Users of a measuring eyepiece have different eyesight, and each must bring its measuring lines into focus by hand. The part holds both eyepiece lenses and moves them together along the axis.

Heights are from the front face of the eyepiece cover's boss, positive toward the eye, at the neutral setting.
- Boss: Ø35 mm, with an M24 x 1 thread right through its 12 mm depth. Moving slides lie directly behind, so nothing may come out at the back.
- Stop screw: M2, radial, 2.5 mm below the face, its tip 11 mm from the axis. It must keep the part from being unscrewed.
- Field lens: Ø17.9 mm, 5 mm thick at the rim, flat face at -7 mm, domed toward the eye.
- Eye lens: Ø13.9 mm, 4 mm thick at the rim, flat face toward the eye at +17.5 mm.
- Together the lenses have a focal length of 25 mm.
- Correction: at least -4 to +1 dioptres.

Yearly need: 120. Stray light must be kept down.

With a focal length of 25, each millimetre of travel gives 1000/25² = 1.6 dioptres. I allow 3 inward and 1 outward, which is -4.8 to +1.6.

The ring is turned from 6061 and black anodised against stray light. A short M24 x 1 thread, 4 long, sits at the inner end. Above it a Ø21 neck passes the stop screw: after 1 outward the thread meets the screw, and after 3 inward the Ø30 shoulder lands on the boss. The ring's end is then 11.5 deep, still inside the boss.

Both lenses go in from the inner end, into bores of 14 and 18, so one clamping can cut both seats in line. The eye lens rests against a lip with an 11 opening, the field lens against the step between the bores. Both are cemented in by their rims, with 0.1 of play on the diameter for the cement, so that neither drops out at the back onto the slides.

The grip is Ø33 with 40 milled flutes, 0.25 deep. At the eye end a recess 3 deep, flared at its mouth, keeps the lens back from the eye.

The part in build123d (millimetres):

```python
"""Focus ring. z points toward the eye; z = 0 lies 1 mm in front of the boss's face at the neutral setting."""

from build123d import *

Z = Vector(0, 0, 1)
CUT = Mode.SUBTRACT
FLUTE_D, FLUTE_DEEP = 4, 0.25


def ring(radius, count, start=0):
    return [Rot(0, 0, start + k * 360 / count) * Pos(radius, 0, 0) for k in range(count)]


def boss(d, at, way, length, mode=Mode.ADD):
    add(Solid.make_cylinder(d / 2, length, Plane(origin=at, z_dir=way)), mode=mode)


def bore(d, at, way, length):
    boss(d, at, way, length, CUT)


def outline(points, plane=Plane.XY):
    """A sketch through (u, v) or (u, v, corner radius)."""
    with BuildSketch(plane) as sketch:
        Polygon(*[p[:2] for p in points], align=None)
        for u, v, r in [p for p in points if len(p) == 3]:
            fillet(sketch.vertices().sort_by_distance((u, v, 0))[0], r)
    return sketch.sketch


def turn(points, mode=Mode.ADD):
    """A closed (diameter, z) profile revolved about z."""
    add(revolve(outline([(d / 2, z) for d, z in points], Plane.XZ), Axis.Z, mode=Mode.PRIVATE), mode=mode)


def steps(start, *lands, hole=0, mode=Mode.ADD):
    """A stepped shaft or bore along z from start, each land (diameter, z of its end)."""
    points, z = [(hole, start)], start
    for d, end in lands:
        points += [(d, z), (d, end)]
        z = end
    turn(points + [(hole, z)], mode)


def flutes(d, count):
    """The axes of the grip flutes round a knob."""
    return ring((d + FLUTE_D) / 2 - FLUTE_DEEP, count)


def fluted(d, count, z0, z1):
    with Locations(flutes(d, count)):
        bore(FLUTE_D, (0, 0, z0), Z, z1 - z0)


LENS_D = 18
EYE_LENS_D = 14
OCULAR_L = 21
EYE_CUP_D = 22
EYE_CUP_DEEP = 3
FOCUS_IN, FOCUS_OUT = 3, 1  # -4.8 to +1.6 dioptres
OCULAR_D = 31
PUPIL_D = 11
FIELD_LENS_SEAT = -3
EYE_LENS_SEAT = OCULAR_L - EYE_CUP_DEEP - 1.5
FOCUS_THREAD_D = 24
FOCUS_SHANK_L = 9.5
FOCUS_GROOVE = 5.5
FOCUS_GRIP = (33, 40, 4, 15)

grip_d, count, low, high = FOCUS_GRIP
with BuildPart() as focus:
    steps(-FOCUS_SHANK_L, (FOCUS_THREAD_D, -FOCUS_GROOVE), (FOCUS_THREAD_D - 3, FOCUS_IN - FOCUS_OUT), (OCULAR_D - 1, low), (grip_d, high), (OCULAR_D, OCULAR_L))
    chamfer(focus.edges().sort_by(Axis.Z)[-1], 1)
    steps(-FOCUS_SHANK_L, (LENS_D, FIELD_LENS_SEAT), (EYE_LENS_D, EYE_LENS_SEAT), (PUPIL_D, OCULAR_L - EYE_CUP_DEEP), (EYE_CUP_D, OCULAR_L), mode=CUT)
    chamfer(focus.edges().group_by(Axis.Z)[-1].sort_by(SortBy.RADIUS)[0], EYE_CUP_DEEP - 0.5)
    fluted(*FOCUS_GRIP)

result = focus.part
```
